Above a trimaran's hull joint, a pair of handed walls must keep petrol vapour from the batteries and carry the forward lifting eyes. Heights are from the joint and widths from the centreline, where the two meet. Each stands on a bulkhead out to 863 mm, on a 10 mm hull foot beyond it, and on a tunnel roof 123 mm up, then ends in the foam-filled side hull. The deck's underside is 1,072 mm up; from 1,175 mm out, the wing's inner face falls outward, 30 degrees from upright. A flange, a 4 mm thick angle, lines the side hull's outer wall from 79 to 173 mm below the joint; its upper leg, on which the deck is bonded, runs from that wall up the wing's inner face to about the joint's height. An eye's backing plate lies 1,035 to 1,155 mm out, its underside 1,058 mm up. Its strap takes six M12 at 1,065 and 1,125 mm out, 848, 918 and 988 mm up, and up to 15.7 kN. A three-mouth cable transit is centred 104 mm out and 70 up, a 50 mm conduit 790 out and 60 up. The deck is lowered on blind. Yearly need: 24.

A solid panel does both jobs: it seals, and it takes the eye's pull down into the hulls as shear. I cut it by water jet from 10 mm phenolic laminate, since a laser would char the edges that are bonded. One shape serves both sides when it is turned over, and the two halves are bonded on the centreline.

The edge under the deck stands 4 mm clear, because the deck comes down blind and adhesive must fill whatever gap is left. From 1,031 mm outward the top steps down to clear the eye's backing plate. Between the plate's outer edge and the wing's inner face, the step leaves a pocket 18 mm high and at least 20 mm wide. It must be packed with adhesive too, or vapour passes there. The lower edge follows hull foot, tunnel and side hull closely for a sealed fillet, and ends in the foam 300 mm below the joint.

Six 13 mm holes take the strap's bolts. At 15.7 kN they bear on the laminate with 15,700 / (6 × 12 × 10) = 22 MPa. The transit gets three 50 mm holes and four tapped M5, and the conduit a 50.4 mm hole, close enough to seal with adhesive. There are no lightening holes, since each would be a leak.

The part in FreeCAD (millimetres):

```python
"""Wing bulkhead. A solid half frame: it stands on a bulkhead, carries the top deck and reaches over the tunnel into the side hull.
closed: it carries the tank bulkhead on to the deck, vapour-tight, between the petrol's room and the batteries'.
The part is drawn flat: x runs outboard from the centreline, y up from 1200 below the hull joint, and z through the thickness."""

import FreeCAD as App
import Part
from FreeCAD import Vector
from math import atan2, cos, radians, sin, tan

SIDE_WALL = 10
DECK_WALL = 8
PANEL = 10
BOND_GAP = 4  # the deck seats on the hulls; adhesive fills this gap between it and the frames
JOINT_Z = 1200
HULL_HALF = 940
FOOT_X = 864
DECK_Z, DECK_HALF = 2280, 1180
WING_LEAN = 30
BEAM_HALF, KNUCKLE_Z = 1850, 1120
ROOF_Z, ROOF_X, ARCH_RADIUS = 1313, 1016, 210
SIDE_INNER, SIDE_DRAFT = 1570, 2
SEAM_REACH = 50  # the deck is bonded on a flange that reaches so far in from a side hull's wall
EYE_X = 1095
BACKING = 10
PLATE_HALF = 60
CONDUIT_X = 790
CONDUIT_Z = 1260
CONDUIT_D = 50
BULKHEAD_TRANSIT_AT = (104, 1270)
TRANSIT_HOLE = 50
TRANSIT_MOUTHS = (-64, 0, 64)


def slope(angle):
    return tan(radians(angle))


def grid(us, vs):
    return [(u, v) for u in us for v in vs]


def pm(size):
    return (size, -size)


def pierce(spots, d, z0, z1):
    """Upright holes at spots (x, y)."""
    return [Part.makeCylinder(d / 2, z1 - z0, Vector(x, y, z0)) for x, y in spots]


CLEARANCE = {12: 13}
SHELL_FOOT = 900  # the bodies of the mouldings run on to here, past their rims
SLANT = atan2(ROOF_X - HULL_HALF, ROOF_Z - JOINT_Z)  # the tunnel's inboard face, from upright


def wing_x(y, inset):
    """The wing's leaning side at height y, moved inward by inset."""
    return DECK_HALF - inset / cos(radians(WING_LEAN)) + (DECK_Z - y) * slope(WING_LEAN)


def side_x(y, inset):
    """The side hull's outer face at height y, moved inward by inset."""
    return BEAM_HALF - inset + (y - KNUCKLE_Z) * slope(SIDE_DRAFT)


def seam_corner(wing_inset, side_inset):
    """Where the wing's side meets the side hull's outer face."""
    y = (wing_x(0, wing_inset) - side_x(0, side_inset)) / (slope(WING_LEAN) + slope(SIDE_DRAFT))
    return side_x(y, side_inset), y


def tunnel_x(y, grow):
    """The tunnel's inboard face at height y, with the tunnel larger by grow."""
    return ROOF_X + (y - ROOF_Z) * tan(SLANT) - grow / cos(SLANT)


def line(corners):
    return Part.makePolygon([Vector(x, y, 0) for x, y in corners]).Edges


def arc(centre, radius, angles):
    """An arc through the points at three angles."""
    points = [Vector(centre[0] + radius * cos(radians(a)), centre[1] + radius * sin(radians(a)), 0) for a in angles]
    return Part.Arc(*points).toShape()


EYE_DROP = DECK_WALL + BOND_GAP + BACKING  # to the underside of its backing plate

foot = FOOT_X - 1
deck_inset = DECK_WALL + BOND_GAP
top = DECK_Z - deck_inset

# the tunnel's arch, outside the side hull's wall
arch_radius = ARCH_RADIUS + SIDE_WALL
arch_x = SIDE_INNER + SIDE_WALL - arch_radius / cos(radians(SIDE_DRAFT))
arch_y = ROOF_Z - ARCH_RADIUS
roof = ROOF_Z + SIDE_WALL

# the notch for the plates that lie under the deck
notch_x = EYE_X - PLATE_HALF - BOND_GAP
notch_y = DECK_Z - EYE_DROP - BOND_GAP

outboard = line([
    (arch_x + arch_radius * cos(radians(SIDE_DRAFT)), arch_y + arch_radius * sin(radians(SIDE_DRAFT))),
    (SIDE_INNER + SIDE_WALL + (arch_y - SHELL_FOOT) * slope(SIDE_DRAFT), SHELL_FOOT),
    (side_x(SHELL_FOOT, SIDE_WALL), SHELL_FOOT),
    seam_corner(DECK_WALL + SEAM_REACH, SIDE_WALL),
    seam_corner(DECK_WALL + SEAM_REACH, SIDE_WALL + BOND_GAP),
    seam_corner(deck_inset, SIDE_WALL + BOND_GAP),
    (wing_x(notch_y, deck_inset), notch_y),
    (notch_x + BOND_GAP, notch_y),
])
notch_corner = arc((notch_x + BOND_GAP, notch_y + BOND_GAP), BOND_GAP, (270, 225, 180))
inboard = line([
    (notch_x, notch_y + BOND_GAP),
    (notch_x, top),
    (0, top),
    (0, JOINT_Z),
    (foot, JOINT_Z),
    (foot, JOINT_Z + SIDE_WALL),
    (tunnel_x(JOINT_Z + SIDE_WALL, SIDE_WALL), JOINT_Z + SIDE_WALL),
    (tunnel_x(roof, SIDE_WALL), roof),
    (arch_x, roof),
])
arch = arc((arch_x, arch_y), arch_radius, (90, 45, SIDE_DRAFT))

profile = Part.Wire(outboard + [notch_corner] + inboard + [arch])
frame = Part.Face(profile).extrude(Vector(0, 0, PANEL))

transit_x, transit_y = BULKHEAD_TRANSIT_AT
holes = pierce([(transit_x + u, transit_y) for u in TRANSIT_MOUTHS], TRANSIT_HOLE, 0, PANEL)
holes += pierce([(CONDUIT_X, CONDUIT_Z)], CONDUIT_D + 0.4, 0, PANEL)
holes += pierce([(EYE_X + u, DECK_Z - EYE_DROP + v) for u, v in grid(pm(30), (-70, -140, -210))], CLEARANCE[12], 0, PANEL)
holes += pierce([(transit_x + u, transit_y + v) for u, v in grid(pm(85), pm(33))], 5, 0, PANEL)

result = frame.cut(holes)
Part.show(result)
```
